A gloved hand changes a capstan's speed with this lever, on the outside of the gearcase in salt spray. With heights from the cover's face, it sits on a 10 mm spindle that ends at 14 and takes a 3 x 16 mm cross pin at 9. Under it a fixed collar, 31 mm across, ends at 3; it has two shallow ball seats at 11 mm radius, 60 degrees apart. The lever must hold a 5 mm ball, its 5 mm spring and an M8 x 1 cap, which reaches 10 mm down, over that radius. A marked plate 0.5 mm thick lies on the cover under its sweep. The hand pushes with up to 50 N at 33 mm from the axis. Yearly number: 2,000.

The outline joins a round hub, a tail for the ball and a tapered handle, so it is investment cast in 316, then drilled, tapped and polished.

The hub is 16.6 mm across and covers the 16 mm pin. Its spindle bore is blind, so no water enters from above. Opposite the handle, a tail of 6 mm radius holds the ball's 5.2 mm bore and the M8 x 1 thread, with 2 mm of wall round it. The thread is 11.5 mm deep for the cap's 10 mm.

The underside clears the collar by 0.2 mm. The handle is cut away below to a height of 11 mm, so it swings 10.5 mm above the plate and leaves room for a glove. It is 9 mm thick and 7 mm wide at its root, where 50 N bends it at about 15 MPa.

CAD program (CadQuery, mm):

```python
"""Lever."""

from math import radians, tan
import cadquery as cq

PIN_D, PIN_L = 3, 16  # ISO 8752 spring pins
SPINDLE_D = 10
COLLAR_H = 3
SPINDLE_TOP = 14
LEVER_Z = COLLAR_H + 0.2
LEVER_TOP = 20
LEVER_L = 33
DETENT_R = 11
LEVER_PIN_Z = 9
BALL_D = 5
CAP_THREAD = 8
CAP_L = 10


def drilled(d, mouth, floor, tip=140):
    """A blind hole that ends in the drill's point."""
    up = 1 if mouth > floor else -1
    point = floor - up * d / 2 / tan(radians(tip / 2))
    return (
        cq.Workplane("XZ")
        .polyline([(0, mouth), (d / 2, mouth), (d / 2, floor), (0, point)])
        .close()
        .revolve(360, (0, 0, 0), (0, 1, 0))
    )


def tapped(d, pitch, mouth, depth, tip=140):
    """A blind thread, depth along z from its mouth, drilled two pitches deeper."""
    deeper = depth + (2 if depth > 0 else -2) * pitch
    thread = cq.Workplane("XY", origin=(0, 0, mouth)).circle(d / 2).extrude(depth)
    return thread.union(drilled(d - pitch, mouth, mouth + deeper, tip))


def lever_casting():
    height = LEVER_TOP - LEVER_Z
    plan = cq.Workplane("XY", origin=(0, 0, LEVER_Z))
    hub = plan.circle(PIN_L / 2 + 0.3).extrude(height)
    detent = plan.center(0, DETENT_R).circle(6).extrude(height)
    handle = (
        plan.polyline([(-4, 0), (-2.5, -LEVER_L), (2.5, -LEVER_L), (4, 0)])
        .close()
        .extrude(height)
    )
    # every corner of the outline is rounded, inside and outside
    body = (
        hub.union(detent)
        .union(handle)
        .edges("|Z")
        .filter(lambda e: abs(e.Center().x) < 5)
        .fillet(1.5)
        .faces(">Z")
        .edges()
        .fillet(0.8)
    )
    under_handle = (
        cq.Workplane("YZ")
        .center(-10 - LEVER_L / 2, LEVER_TOP - 9 - LEVER_TOP / 2)
        .rect(LEVER_L, LEVER_TOP)
        .extrude(10, both=True)
        .edges("|X")
        .fillet(3)
    )
    return body.cut(under_handle)


ball_hole = (
    cq.Workplane("XY", origin=(0, DETENT_R, LEVER_Z))
    .circle((BALL_D + 0.2) / 2)
    .extrude(LEVER_TOP - LEVER_Z)
)
cross_hole = (
    cq.Workplane("YZ", origin=(0, 0, LEVER_PIN_Z))
    .circle(PIN_D / 2)
    .extrude(12, both=True)
)

result = (
    lever_casting()
    .cut(drilled(SPINDLE_D, LEVER_Z, SPINDLE_TOP + 1, 118))
    .cut(tapped(CAP_THREAD, 1, LEVER_TOP, -CAP_L - 1.5, 118).translate((0, DETENT_R, 0)))
    .cut(ball_hole)
    .cut(cross_hole)
)
```
